A pressed V pulley has one flank of its belt groove already, and this part adds the other. Measured from the groove's centre plane towards the engine, the pulley's wall is a cylinder, 91 mm outside, from 6.8 mm onwards. Nearer the plane it widens at 40° to the axis, to 95.6 mm; the corner between them is rounded by 3 mm. The groove takes an A or B belt: 36° included, 15.6 mm wide at the 131 mm rim. The belt pulls on the pulley with 1,500 N, which wedges the flanks apart with 1,500 / (2 x tan 18°) = 2.3 kN. It turns at 3,600 rpm among wet grass, and the belt must not be cut by any edge. The yearly need is 60,000.

The belt pushes this flank along the axis towards the engine, away from the pulley's step. The step can therefore only place it, and the joint must carry the whole 2.3 kN. I press it from a ring of 1.9 mm DC01, which forms and welds easily.

The ring is dished to 18° and its inner edge turned down into a collar of 91 mm bore, which slides along the pulley's wall. The bend at the collar's top comes to rest on the 40° cone, and that sets the groove's width. A laser seam round the collar then holds it, and black paint follows. With the belt round half the pulley, 143 mm of seam takes the thrust: on average 2,300 / 143 = 16 N/mm, or 16 MPa in shear if the seam is 1 mm thick. The belt also tips the flank, which bends the seam, so the seam must be tested at full belt pull too.

The outer edge is turned down too, to a lip that ends 3.2 mm below the groove's edge. It stiffens the rim and gives the belt a rounded corner. Collar and lip end at the same height. I estimate about 200 MPa at full belt pull, which is high for this soft sheet and must be tested.

The part in OpenSCAD (millimetres):

```openscad
// Pulley cheek, drawn where it sits in the clutch: z runs along the shaft, away from the engine,
// and the groove's centre plane is at z = 81.9.

$fn = 180;

PULLEY_R = 65.5;
// A-B combination V-belt groove (4L, 5L)
GROOVE_Z = 81.9;
GROOVE_W = 15.6;
GROOVE_ANGLE = 36;
WELL_R = 45.5;
CHEEK_T = 1.9;
CHEEK_LIP = 3.2;
CHEEK_BEND = 3.5;
CHEEK_Z = GROOVE_Z - GROOVE_W / 2 - CHEEK_LIP;
FLANK = GROOVE_ANGLE / 2;
SLOPE = tan(FLANK);
COLLAR_R = WELL_R + CHEEK_T;
RIM_LOW = GROOVE_Z - GROOVE_W / 2 - CHEEK_T / cos(FLANK);
KNEE_Z = RIM_LOW + (PULLEY_R - COLLAR_R) * SLOPE;
CHEEK_FORM = [
    [COLLAR_R, CHEEK_Z],
    [COLLAR_R, KNEE_Z],
    [PULLEY_R - CHEEK_T, RIM_LOW + CHEEK_T * SLOPE],
    [PULLEY_R - CHEEK_T, CHEEK_Z]
];
BEND_STEPS = 24;

function heading(a, b) = atan2(b[1] - a[1], b[0] - a[0]);
function left(h) = [-sin(h), cos(h)];

// Arc round the clockwise corner b, moved out to the left by t
function bend(a, b, c, r, t) =
    let (h1 = heading(a, b),
         h2 = heading(b, c),
         centre = b - r * tan((h1 - h2) / 2) * [cos(h1), sin(h1)] - r * left(h1))
    [for (i = [0 : BEND_STEPS]) centre + (r + t) * left(h1 + (h2 - h1) * i / BEND_STEPS)];

// One face of the sheet, from end to end
function face(p, radii, t) =
    let (n = len(p) - 1)
    concat(
        [p[0] + t * left(heading(p[0], p[1]))],
        [for (i = [1 : n - 1]) each bend(p[i - 1], p[i], p[i + 1], radii[i - 1], t)],
        [p[n] + t * left(heading(p[n - 1], p[n]))]
    );

// The cut through a bent sheet, radius along x and height along y
module section(corners, radii, thickness) {
    inner = face(corners, radii, 0);
    outer = face(corners, radii, thickness);
    polygon(concat(outer, [for (i = [len(inner) - 1 : -1 : 0]) inner[i]]));
}

// The groove's lower flank; its collar is welded on under the step in the pulley's wall
module cheek() {
    rotate_extrude()
        section(CHEEK_FORM, [CHEEK_BEND, 1], CHEEK_T);
}

cheek();
```
